This part carries a small servo motor on its machine and holds the front bearing. Heights run from the stator's joint face (0) toward the machine.

- Machine: 40 mm square flange with its face at 13; pilot 30 h7, 2.5 high; two M4 socket screws (7 mm heads, on the motor side) on a 46 circle at 135° and 315°.
- Bearing: 22 mm outside, from 3.15 to 10.15, held by a plate with three M2 screws on a 27.5 circle at 15°, 135° and 255°.
- A circlip on the shaft sweeps 14 mm, from 10.15 to 10.95.
- Shaft seal: 18 x 4, from 11.5 to 15.5.
- Stator: spigot 35.96 across, entering 2.52, with a 34 x 1 O-ring on its end.
- Two M2.5 tie screws on a 48 circle at 45° and 225°, entering 6.2.
- Load: 138 N across the bearing and 59 N along it, toward the stator.
- Oil outside; IP65.
- 100,000 a year.

Bearing, seal, pilot and spigot must share one axis, and the volume pays for a die. I cast the bracket in A380 and turn the fits.

The 36 mm spigot bore is 3.3 deep, which leaves the O-ring 0.78 mm and squeezes it by 22%. The bearing seat is 22.01 across and 6.85 deep. The 7 mm ring therefore stands 0.15 proud, and the plate clamps the ring and not the casting. Beyond its shoulder a 16 mm throat clears the circlip by 1 mm all round and leaves the seal a 1 mm ledge.

Two corners are cut back to ears 5 mm thick, with room for the M4 heads. The tie screws get 7.2 mm of thread in the other two corners.

Solid metal round the bearing would cast poorly. Three pockets, 7 deep, lie between the plate's screw bosses, and a cored hole stands on each side of both tie threads. All have draft.

The model, in build123d:

```python
"""Front bracket. Origin: the face that bears on the stator."""

import math
from build123d import *

FRAME = 40
FRONT_H = 13
RELIEF_AT, RELIEF_R, RELIEF_FLARE = 12.3, 5.5, 3  # room for the mounting bolts and their key
TIE_CIRCLE, TIE_ANGLES, TIE_D = 48, (45, 225), 2.5
SPIGOT_D = 36
LEAD_IN = 0.3
DRAFT, CAST_DRAFT, CORE_DRAFT, CAST_FILLET = 0.6, 1.5, 3.5, 0.6
SMALL_D = 2
PITCH = {2: 0.4, 2.5: 0.45}
FRONT_CORNER, FLANGE_EDGE, EAR_T, RELIEF_LIP = 2.5, 0.2, 5, 0.5
PILOT_D = 30
PILOT_H = 2.5
MOUNT_CIRCLE, MOUNT_ANGLES, MOUNT_HOLE = 46, (135, 315), 4.5
FRONT_RECESS, RING_PROUD = 3.3, 0.15  # the circlip turns clear of the oil seal; the outer ring stands proud, so that the retainer bears on it alone
FRONT_BEARING, REAR_BEARING = (8, 22, 7, 12.5), (8, 19, 6, 11.5)  # 608 and 698: bore, outside, width, inner ring
SEAT_PLAY = 0.01
RING_CLEAR, RING_CLEAR_H, THROAT_D = 19.5, 0.3, 16
SEAL_D = 18
SEAL_W = 4
FRONT_POCKET, FRONT_POCKET_DEPTH, FRONT_BOSS_ANGLE = (13.4, 16.4), 7, 14.5
RETAINER_CIRCLE = 27.5
RETAINER_ANGLES = (15, 135, 255)
CORNER_CORE_D, CORNER_CORE_CIRCLE, CORNER_CORE_SPREAD, CORNER_CORE_DEPTH = 3.2, 41.8, 8.2, 10.5
TIE_THREAD, RETAINER_THREAD = 7.2, 5.8
ON_BASE = (Align.CENTER, Align.CENTER, Align.MIN)


def tan(angle):
    return math.tan(math.radians(angle))


def turn(points, angle):
    """Corners turned about the origin; a corner's radius stays with it."""
    c, s = math.cos(math.radians(angle)), math.sin(math.radians(angle))
    return [(x * c - y * s, x * s + y * c, *rest) for x, y, *rest in points]


def around(diameter, angles):
    return [turn([(diameter / 2, 0)], a)[0] for a in angles]


def outline(corners, plane=Plane.XY):
    """A sketch from corners (x, y) or (x, y, radius)."""
    with BuildSketch(plane) as sketch:
        with BuildLine():
            Polyline(*[c[:2] for c in corners], close=True)
        make_face()
        for x, y, radius in (c for c in corners if len(c) > 2):
            fillet(sketch.vertices().sort_by_distance((x, y, 0))[0], radius)
    return sketch.sketch


def chamfered(points):
    """A path whose corners (x, y, size) are cut off."""
    path = []
    for k, (x, y, *size) in enumerate(points):
        for u, v, *_ in (points[k - 1], points[(k + 1) % len(points)]) if size else ():
            share = size[0] / math.hypot(u - x, v - y)
            path.append((x + (u - x) * share, y + (v - y) * share))
        path += [] if size else [(x, y)]
    return path


def section(points):
    """The half section (radius, z) of a round piece."""
    return outline(chamfered(points), Plane.XZ)


def drafted(sketch, amount, angle=DRAFT):
    """An extrusion whose walls lean in by the draft angle."""
    solids = []
    for face in sketch.faces():
        way = face.normal_at() * math.copysign(1, amount)
        with BuildPart() as part:
            extrude(face, amount)
            draft([f for f in part.faces() if abs(f.normal_at().dot(way)) < 0.5], Plane(face.center(), z_dir=way), angle)
        solids += part.solids()
    return solids


def level(z):
    return Plane.XY.offset(z)


def box_corners(width, height, *size):
    return [(sx * width / 2, sy * height / 2, *size) for sx, sy in ((1, -1), (1, 1), (-1, 1), (-1, -1))]


def relief_corners(grow, edge, lip):
    """The relief in the lower right corner of a frame grown by grow, out to the given edge."""
    inner = RELIEF_AT + grow / (math.cos(math.radians(RELIEF_FLARE)) + math.sin(math.radians(RELIEF_FLARE)))
    mouth = inner - (edge - inner) * tan(RELIEF_FLARE)
    return [(mouth, -edge, *lip), (inner, -inner, RELIEF_R - grow), (edge, -mouth, *lip)]


def circles(places, diameter, z):
    with BuildSketch(level(z)) as sketch:
        with Locations(*places):
            Circle(diameter / 2)
    return sketch.sketch


def cores(sketch, depth, angle):
    """Drafted pockets of a casting, round at the floor."""
    with BuildPart() as part:
        add(drafted(sketch, depth, angle))
        fillet(part.edges().group_by(Axis.Z)[-1], CAST_FILLET)
    return list(part.solids())


def pockets(radii, bosses, boss_angle, z, depth, stock):
    """Cored pockets between the screw bosses at the given angles; in the casting they run out through the stock."""
    with BuildSketch(level(z - stock)) as sketch:
        for start, end in zip(bosses, (*bosses[1:], bosses[0] + 360)):
            with BuildLine():
                middle = CenterArc((0, 0), sum(radii) / 2, start + boss_angle, end - start - 2 * boss_angle)
            SlotArc(middle, radii[1] - radii[0] + 2 * stock * tan(CORE_DRAFT))
    return cores(sketch.sketch, depth + stock, CORE_DRAFT)


def drilled_depth(d, thread):
    return thread + 2.5 * PITCH[d]


def tapped_hole(d, thread):
    """A blind tapped hole from z = 0 upward: the thread, then the drill's run-out and point."""
    core, depth = (d - PITCH[d]) / 2, drilled_depth(d, thread)
    with BuildPart() as hole:
        revolve(section([(0, 0), (d / 2, 0), (d / 2, thread), (core, thread), (core, depth), (0, depth + core / tan(70))]), Axis.Z)
    return hole.part


TIES = around(TIE_CIRCLE, TIE_ANGLES)
MOUNTS = around(MOUNT_CIRCLE, MOUNT_ANGLES)
RETAINER_SCREWS = around(RETAINER_CIRCLE, RETAINER_ANGLES)
FRONT_TOP = FRONT_H + PILOT_H
FRONT_SHOULDER = FRONT_RECESS - RING_PROUD + FRONT_BEARING[2]
FRONT_SEAT, REAR_SEAT = (bearing[1] + SEAT_PLAY for bearing in (FRONT_BEARING, REAR_BEARING))
FRONT_BEARING_BORE = [(SPIGOT_D / 2 + 1, 0), (SPIGOT_D / 2, 0, LEAD_IN), (SPIGOT_D / 2, FRONT_RECESS), (FRONT_SEAT / 2, FRONT_RECESS, LEAD_IN),
                      (FRONT_SEAT / 2, FRONT_SHOULDER), (RING_CLEAR / 2, FRONT_SHOULDER), (RING_CLEAR / 2, FRONT_SHOULDER + RING_CLEAR_H),
                      (THROAT_D / 2, FRONT_SHOULDER + RING_CLEAR_H)]
FRONT_SEAL_BORE = [(THROAT_D / 2, FRONT_TOP - SEAL_W), (SEAL_D / 2, FRONT_TOP - SEAL_W), (SEAL_D / 2, FRONT_TOP, LEAD_IN), (SEAL_D / 2 + 1, FRONT_TOP)]


def front_reliefs(stock=0):
    """The room behind both mounting ears, which takes the head of an M4 socket screw."""
    edge, lip, depth = FRAME / 2 + 3, FRAME / 2 - RELIEF_LIP, FRONT_H - EAR_T + stock
    wall = relief_corners(-depth * tan(CAST_DRAFT), lip, [])
    flare = wall[0][0] - (edge - lip)
    corners = [(flare, -edge), *wall, (edge, -flare), (edge, -edge)]
    return [room for angle in (0, 180) for room in drafted(outline(turn(corners, angle), level(-stock)), depth, CAST_DRAFT)]


def front_pockets(stock=0):
    """Three pockets round the bearing, and a cored hole on each side of the tie screws' threads."""
    corners = around(CORNER_CORE_CIRCLE, [a + side * CORNER_CORE_SPREAD for a in TIE_ANGLES for side in (1, -1)])
    holes = circles(corners, CORNER_CORE_D + 2 * stock * tan(CAST_DRAFT), -stock)
    return pockets(FRONT_POCKET, RETAINER_ANGLES, FRONT_BOSS_ANGLE, FRONT_RECESS, FRONT_POCKET_DEPTH, stock) + cores(holes, CORNER_CORE_DEPTH + stock, CAST_DRAFT)


with BuildPart() as bracket:
    extrude(outline(box_corners(FRAME, FRAME, FRONT_CORNER)), FRONT_H)
    chamfer(bracket.faces().sort_by(Axis.Z)[-1].edges(), FLANGE_EDGE)
    revolve(section([(0, FRONT_H), (PILOT_D / 2, FRONT_H), (PILOT_D / 2, FRONT_TOP, LEAD_IN), (0, FRONT_TOP)]), Axis.Z)
    add(front_reliefs(), mode=Mode.SUBTRACT)
    revolve(section([(0, -1), (SPIGOT_D / 2 + 1, -1), *FRONT_BEARING_BORE, *FRONT_SEAL_BORE, (SEAL_D / 2 + 1, FRONT_TOP + 1), (0, FRONT_TOP + 1)]), Axis.Z, mode=Mode.SUBTRACT)
    add(front_pockets(), mode=Mode.SUBTRACT)
    with Locations(*MOUNTS):
        Cylinder(MOUNT_HOLE / 2, FRONT_H, align=ON_BASE, mode=Mode.SUBTRACT)
    with Locations(*TIES):
        add(tapped_hole(TIE_D, TIE_THREAD), mode=Mode.SUBTRACT)
    with Locations(*[(x, y, FRONT_RECESS) for x, y in RETAINER_SCREWS]):
        add(tapped_hole(SMALL_D, RETAINER_THREAD), mode=Mode.SUBTRACT)

result = bracket.part
```
